- Turns the tilt shaft of a robot head once for 70 turns of its worm.
- Datum: the plane through the worm's axis, square to the shaft; distances run along the shaft.
- Worm: hardened and polished steel, single start, right-hand, normal module 0.5, 20° pressure angle, pitch radius 4.98, threads 0.11 thinner than half the pitch, axis 22.5 from the shaft's.
- Shaft: 8 mm, with a seat of 8.02 from a collar at −2.5 up to 7.5. A key 2 wide stands 0.8 proud from −1 to 11.
- A spacer of 9.8 mm outside diameter presses on the far end at 12.2.
- A 0.5 mm sheet vane sits at 6.5. It has a 12.2 mm bore and two 2.2 mm screw holes on an 8 mm radius.
- Surroundings leave a radius of 18.6 round the teeth. Beyond 3.2 on the vane's side, a limit board's optical switch, slotted for the vane, leaves 10.9.
- Torque 3 N m running, 5.1 at stall, 6.4 at rest. Play under 0.2°. Greased; ten a year.

Against a hardened worm the wheel should be the softer partner, so it is phosphor bronze. Seventy teeth of module 0.5 give the ratio and just fit: the rim is 36.8 mm across and clears its surroundings by 0.2 mm.

The 5 mm face is throated. Its edges stand 0.4 mm higher than its middle, so the teeth wrap round the worm and bear along a line instead of at a point. That takes a hob of the worm's own diameter. Teeth 0.08 mm thicker than half the pitch give the bronze more root, and 0.03 mm of play is 0.1° at the shaft.

The blank is turned first. A 20 mm shoulder takes the vane and its two M2 threads; a 12 mm hub centres the vane and runs on to the spacer. The 8 mm bore presses on the shaft's seat to centre the teeth, and a broached keyway, 2 mm wide and 1 mm deep, takes the torque.

The part in CadQuery (millimetres):

```python
"""Tilt wheel."""

import math
import cadquery as cq

BOTH = (-1, 1)
THREADS = {2: (0.4, 1.6)}  # pitch, tap drill
LEAD_IN = 0.3  # mouths of seats, ends of shafts
DRILL_POINT = 118
CENTRES = 22.5
MODULE, TEETH, PRESSURE_ANGLE, BACKLASH = 0.5, 70, 20, 0.03
TOOTH_GAIN = 0.08  # the bronze teeth are so much thicker than half the pitch, the steel threads thinner
TILT_STARTS, TILT_HELIX = 1, 2.9
WHEEL_FACE, THROAT = 5, 0.4  # the teeth wrap round the worm; the rim stands so much higher than their middle
SHOULDER_D = 20
VANE_Z = 6.5
HUB_D, HUB_Z = 12, 12.2
KEY_W = 2
KEY_OUT = 1
VANE_SCREW_R = 8
VANE_SCREW_D, VANE_SCREW_DEPTH = 2, 4.3
SHAFT_D = 8


def turned(profile):
    """A solid of revolution about z from (radius, z) corners."""
    return cq.Workplane("XZ").polyline(profile).close().revolve(360, (0, 0, 0), (0, 1, 0))


def polar(r, angle):
    return (r * math.cos(angle), r * math.sin(angle))


def wheel_pitch_r(helix):
    return MODULE * TEETH / 2 / math.cos(math.radians(helix))


def worm_pitch_r(helix):
    return round(CENTRES - wheel_pitch_r(helix), 2)


def worm_lead(starts, helix):
    return round(starts * math.pi * MODULE / math.cos(math.radians(helix)), 3)


def worm_groove(helix):
    """Width of the thread's groove at its root, and the angle of its flanks, in a plane through the axis."""
    slope = math.tan(math.radians(PRESSURE_ANGLE)) / math.cos(math.radians(helix))
    return round(worm_lead(1, helix) / 2 - 2.5 * MODULE * slope + TOOTH_GAIN + BACKLASH, 2), round(2 * math.degrees(math.atan(slope)), 1)


def gap_side(starts, helix, z, radius, side):
    """The angle at which a tooth gap ends, at that radius and at z across the face: the furthest that the worm's thread gets as both turn."""
    pitch, (root_w, flanks), angles = worm_pitch_r(helix), worm_groove(helix), []
    for r in (pitch + MODULE * k / 40 for k in range(-50, 51)):
        half = (worm_lead(1, helix) + BACKLASH - root_w) / 2 - (r - pitch + 1.25 * MODULE) * math.tan(math.radians(flanks / 2))
        x, y = CENTRES - math.sqrt(r * r - z * z), side * half + worm_lead(starts, helix) * math.asin(z / r) / (2 * math.pi)
        if x < radius:
            angles += [s * math.acos(x / radius) - (s * math.sqrt(radius ** 2 - x ** 2) - y) / wheel_pitch_r(helix) for s in BOTH]
    return side * max(side * angle for angle in angles)


def gap_root(helix, z):
    return CENTRES - math.sqrt((worm_pitch_r(helix) + 1.25 * MODULE) ** 2 - z * z)


def tooth_gap(starts, helix):
    """The gap on +x, lofted through sections across the face."""
    top = wheel_pitch_r(helix) + MODULE + THROAT + 0.05
    sections = []
    for z in (k * (WHEEL_FACE + 0.2) / 4 for k in range(-2, 3)):
        root = gap_root(helix, z) + 1e-6
        radii = root, (root + top) / 2, top
        rise, fall = ([polar(r, gap_side(starts, helix, z, r, side)) for r in radii] for side in BOTH)
        section = (
            cq.Workplane("XY", origin=(0, 0, z))
            .moveTo(*rise[0])
            .threePointArc(rise[1], rise[2])
            .lineTo(*fall[2])
            .threePointArc(fall[1], fall[0])
            .close()
        )
        sections.append(section.val())
    return cq.Solid.makeLoft(sections)


VANE_SCREWS = [(0, s * VANE_SCREW_R) for s in BOTH]

helix = TILT_HELIX
back = -WHEEL_FACE / 2
rim_r = wheel_pitch_r(helix) + MODULE + THROAT
bore_r = SHAFT_D / 2

# Rim, shoulder and hub, with the shaft's bore and its lead-ins
gear = turned([
    (bore_r + LEAD_IN, back),
    (rim_r, back),
    (rim_r, -back),
    (SHOULDER_D / 2, -back),
    (SHOULDER_D / 2, VANE_Z),
    (HUB_D / 2, VANE_Z),
    (HUB_D / 2, HUB_Z - LEAD_IN),
    (HUB_D / 2 - LEAD_IN, HUB_Z),
    (bore_r + LEAD_IN, HUB_Z),
    (bore_r, HUB_Z - LEAD_IN),
    (bore_r, back + LEAD_IN),
])

# Throat and teeth
gear = gear.cut(cq.Workplane(obj=cq.Solid.makeTorus(CENTRES, worm_pitch_r(helix) - MODULE)))
gap = tooth_gap(TILT_STARTS, helix)
gaps = (
    cq.Workplane("XY")
    .polarArray(0, 180 / TEETH, 360, TEETH)
    .eachpoint(lambda loc: gap.moved(loc), True)
)
gear = gear.cut(gaps)

# Tapped holes for the vane's screws; the drill goes two pitches deeper than the thread
pitch, drill_d = THREADS[VANE_SCREW_D]
thread_end = VANE_Z - VANE_SCREW_DEPTH
drill_end = thread_end - 2 * pitch
screw_hole = turned([
    (0, VANE_Z),
    (VANE_SCREW_D / 2, VANE_Z),
    (VANE_SCREW_D / 2, thread_end),
    (drill_d / 2, thread_end),
    (drill_d / 2, drill_end),
    (0, drill_end - drill_d / 2 / math.tan(math.radians(DRILL_POINT / 2))),
]).val()
for x, y in VANE_SCREWS:
    gear = gear.cut(cq.Workplane(obj=screw_hole.translate(cq.Vector(x, y, 0))))

# Keyway
keyway = cq.Workplane("XY", origin=(0, 0, back)).box(
    SHAFT_D / 2 + KEY_OUT, KEY_W, HUB_Z - back, centered=(False, True, False)
)
gear = gear.cut(keyway)

result = gear
```
